Left end of a vending machine's lift, between conveyor bucket, guide wheels and hoist belt. u runs inward from the chamber wall, y back from the inner face of the bucket's front side, z up from the conveyor's top.

- Bucket sides: inner faces at y 0 and 150; 4.2 mm screws at (u, z) 39.5, -39; 39.5, -54; 36, 65.
- Wheel axles, tapped M6, end at u 24.5: (y, z) 39.4, -5 and 38.6, 125. Their rail fills u 0 to 22, y 22 to 56.
- The belt clamp seats at y 82.2; M3 screws at u 8.5, z 108 and 132. The belt is at u 17.
- Light bar: 2.9 mm screws at y 13 and 137, z 14. Reed switch, 8 mm barrel: y 107, z 35.
- The conveyor's end reaches u 33.5 at z -27 to 0.
- At the bottom stop a 10.5 mm screw head stands out to u 27.3 at y 73, z -39 ±3.
- 45 N; 125 N in a jam.
- 300 a year.

Everything meets at one upright plate, so I cut and bend the part from a single 2 mm galvanised sheet. The plate's outer face lies at u 24.5, where the axles end, 2.5 mm off the rail.

Flanges turn inward at front and rear to take the bucket's screws. They stand at z -64 to -31 and z 50 to 80, which leaves the height between them free for the conveyor's end. A narrower neck rises to z 140 for the upper wheel, which puts the wheels 130 mm apart. From the neck a tab turns outward behind the rail to carry the belt clamp.

In a jam, 125 N at the belt acts 8.5 mm from the plate's middle. On a neck 58 mm wide and 2 mm thick that gives 27 MPa.

A notch in the lower edge, y 52 to 89 and up to z -22, passes the screw head at the bottom stop. An 8.2 mm hole at y 127 and two 2.5 mm holes at y 96 stay empty.

The holes for the sheet-metal screws are sized for 2 mm steel: 3.5 mm for the bucket's 4.2 mm screws and 2.5 mm for the light bar's 2.9 mm screws. Holes of 3.2 and 2.2 mm are hardly wider than the screws' cores, so the screws would bind and might twist off.

The model, in build123d:

```python
"""Left carriage, mirrored from the right one.

In the finished part x runs from the lift's middle, so that the brief's u is x + 400; the brief's y is y - 78, and z is the same.
"""

from collections import namedtuple
from itertools import pairwise
from build123d import *

CHAMBER = 800
PILOT = 3.5  # holes for 4.2 sheet-metal screws in 2 mm steel
SMALL_PILOT, SMALL_CLEAR = 2.5, 3.4  # holes for 2.9 sheet-metal screws in 2 mm steel, and for M3
PIN_L = 10
RAIL_Y = 117
RAIL_W = 34
RAIL_H = 22
RAIL_T = 2
RAIL_BACK = RAIL_Y + RAIL_W / 2
PILLOW_H = 15
SHAFT_Y = RAIL_BACK + RAIL_T + PILLOW_H
PULLEY_D = 16
LIFT_BELT_T = 1.2
BELT_X = CHAMBER / 2 - RAIL_H + PIN_L / 2
WHEEL_PLAY = 0.8
CARRIAGE_X, CARRIAGE_T, WHEEL_ZS = CHAMBER / 2 - RAIL_H - 2.5, 2, (-5, 125)
CARRIAGE_NOTCH = ((130, 167), -22)  # passes over the bottom idler's screw
CLAMP_Y, CLAMP_Z, CLAMP_SCREW_X, CLAMP_BOLTS = SHAFT_Y + PULLEY_D / 2 + LIFT_BELT_T, 120, BELT_X + 8.5, 24
CHEEK_YS = (78, 228)
CHEEK_LOW = -64
REED_AT, LOOP_AT, BARREL_HOLE = (185, 35), (205, -45), 8.2
CURTAIN_AT = (sum(CHEEK_YS) / 2, 14)
CURTAIN_SCREWS = (-62, 62)
CHAIN_Y = 174
CHAIN_SCREWS = (21, 34)
CHAIN_ZS = (-32, 1060)  # the drag chain's ends, on the lift and on the wall
LEFT = (-1, 0, 0)
RIGHT = (1, 0, 0)
FRONT = (0, -1, 0)
BACK = (0, 1, 0)
SIDES = {"left": (0, -1), "right": (0, 1), "front": (1, -1), "back": (1, 1), "bottom": (2, -1), "top": (2, 1)}
BOTH, CUT = (-1, 1), Mode.SUBTRACT
Flange = namedtuple("Flange", "high span lip", defaults=(None, 0))


def at(point, way):
    """A place whose z points along way."""
    return Plane(point, z_dir=way).location


def about(middle, size):
    return middle - size / 2, middle + size / 2


def block(x, y, z, mode=Mode.ADD):
    """A pad or pocket; each size is (from, to), or a width about the origin."""
    spans = [sorted(v) if isinstance(v, tuple) else about(0, v) for v in (x, y, z)]
    with Locations(tuple(a for a, _ in spans)):
        Box(*(b - a for a, b in spans), align=Align.MIN, mode=mode)


def holes(d, points, way, reach=6):
    """Holes through the walls that lie within reach of the points."""
    with Locations(*(at(p, way) for p in points)):
        Cylinder(d / 2, 2 * reach, mode=CUT)


def bent(plane, points, t, r=None):
    """Section of a sheet that lies to the left of the points; the inside radius is r, or one thickness."""
    near, r = [Vector(p) for p in points], r or t
    ways = [(b - a).normalized() for a, b in pairwise(near)]
    left = [Vector(-w.Y, w.X) for w in ways]
    far = [p + (m + n) * t / (1 + m.dot(n)) for p, m, n in zip(near, left[:1] + left, left + left[-1:])]
    with BuildSketch(plane) as sketch:
        Polygon(*near, *far[::-1], align=None)
        for k, (a, b) in enumerate(pairwise(ways), 1):
            inner, outer = (far[k], near[k]) if a.cross(b).Z > 0 else (near[k], far[k])
            fillet(sketch.vertices().sort_by_distance(inner)[0], r)
            fillet(sketch.vertices().sort_by_distance(outer)[0], r + t)
    return sketch.sketch


def flange(start, end, out, up, t, high, lip=0, r=None):
    """An edge flange on the outside corner line start-end. A negative height bends it the other way; lip turns its end outward."""
    out, up, along = Vector(out), Vector(up), Vector(end) - Vector(start)
    if high < 0:
        start, up, high = Vector(start) + up * t, -up, t - high
    points = [(-2 * t - (r or t), 0), (0, 0), *([(0, high - t), (lip, high - t)] if lip else [(0, high)])]
    extrude(bent(Plane(start, x_dir=out, z_dir=out.cross(up)), points, t, r), along.length, dir=along.normalized())


def pan(side, t, x, y, z, shut=(), r=None, **flanges):
    """A sheet that forms the named side of a box, with flanges on the sides named; sizes are outside.
    The flanges listed in shut run on to close the corners."""
    unit = lambda k, sign: tuple(sign * (i == k) for i in range(3))
    (normal, sign), setback = SIDES[side], (r or t) + t
    box = [list(v) if isinstance(v, tuple) else [v, v] if k == normal else list(about(0, v)) for k, v in enumerate((x, y, z))]
    face, flat = box[normal][0], [span[:] for span in box]
    flat[normal] = [face, face - sign * t]
    for k, way in map(SIDES.get, flanges):
        flat[k][way > 0] -= way * setback
    block(*map(tuple, flat))
    for name, size in flanges.items():
        size = size if isinstance(size, Flange) else Flange(size)
        k, way = SIDES[name]
        edge, along = box[k][way > 0], 3 - k - normal
        ends = [tuple({normal: face, k: edge, along: v}[i] for i in range(3)) for v in size.span or flat[along]]
        flange(*ends, unit(k, way), unit(normal, -sign), t, size.high, size.lip, r)
        if name in shut:
            wing = {normal: (face - sign * (setback + t / 2), face - sign * size.high), k: (edge, edge - way * t), along: tuple(box[along])}
            block(*(wing[i] for i in range(3)))


WHEELS = list(zip(about(RAIL_Y, WHEEL_PLAY)[::-1], WHEEL_ZS))  # the load hangs ahead of the belts: the lower wheel bears on the rail's rear flange, the upper on the front one
CARRIAGE_SCREWS = [(s * (CARRIAGE_X - inset), z) for s in BOTH for inset, z in ((15, -39), (15, -54), (11.5, 65))]


def make_right_carriage():
    with BuildPart() as part:
        foot, tab, plate = Flange(24, (CHEEK_LOW, -31)), CLAMP_Y + CARRIAGE_T, (CARRIAGE_X - CARRIAGE_T, CARRIAGE_X)
        low, high = about(CARRIAGE_SCREWS[-1][1], 30)
        pan("right", CARRIAGE_T, CARRIAGE_X, CHEEK_YS, (CHEEK_LOW, high), front=foot, back=foot)
        for y, out in zip(CHEEK_YS, (FRONT, BACK)):
            flange((CARRIAGE_X, y, low), (CARRIAGE_X, y, high), out, LEFT, CARRIAGE_T, 17)
        block(plate, (RAIL_Y - 17, tab - 2 * CARRIAGE_T), (high, CLAMP_Z + 20))
        flange((plate[0], tab, CLAMP_Z - 20), (plate[0], tab, CLAMP_Z + 20), BACK, RIGHT, CARRIAGE_T, 24)
        block(plate, CARRIAGE_NOTCH[0], (CHEEK_LOW, CARRIAGE_NOTCH[1]), CUT)
        holes(6.6, [(CARRIAGE_X, *p) for p in WHEELS], RIGHT)
        holes(BARREL_HOLE, [(CARRIAGE_X, *p) for p in (REED_AT, LOOP_AT)], RIGHT)  # the left carriage takes the reed switch, the right one the cable
        holes(SMALL_PILOT, [(CARRIAGE_X, CURTAIN_AT[0] + u, CURTAIN_AT[1]) for u in CURTAIN_SCREWS], RIGHT)
        holes(SMALL_PILOT, [(CARRIAGE_X, CHAIN_Y, CHAIN_ZS[0] + u) for u in CHAIN_SCREWS], RIGHT)
        holes(PILOT, [(x, y, z) for x, z in CARRIAGE_SCREWS if x > 0 for y in CHEEK_YS], BACK, 3)
        holes(SMALL_CLEAR, [(CLAMP_SCREW_X, tab, z) for z in about(CLAMP_Z, CLAMP_BOLTS)], BACK)
    return part.part


shape = make_right_carriage()

with BuildPart() as part:
    mirror(shape, Plane.YZ)

result = part.part
```
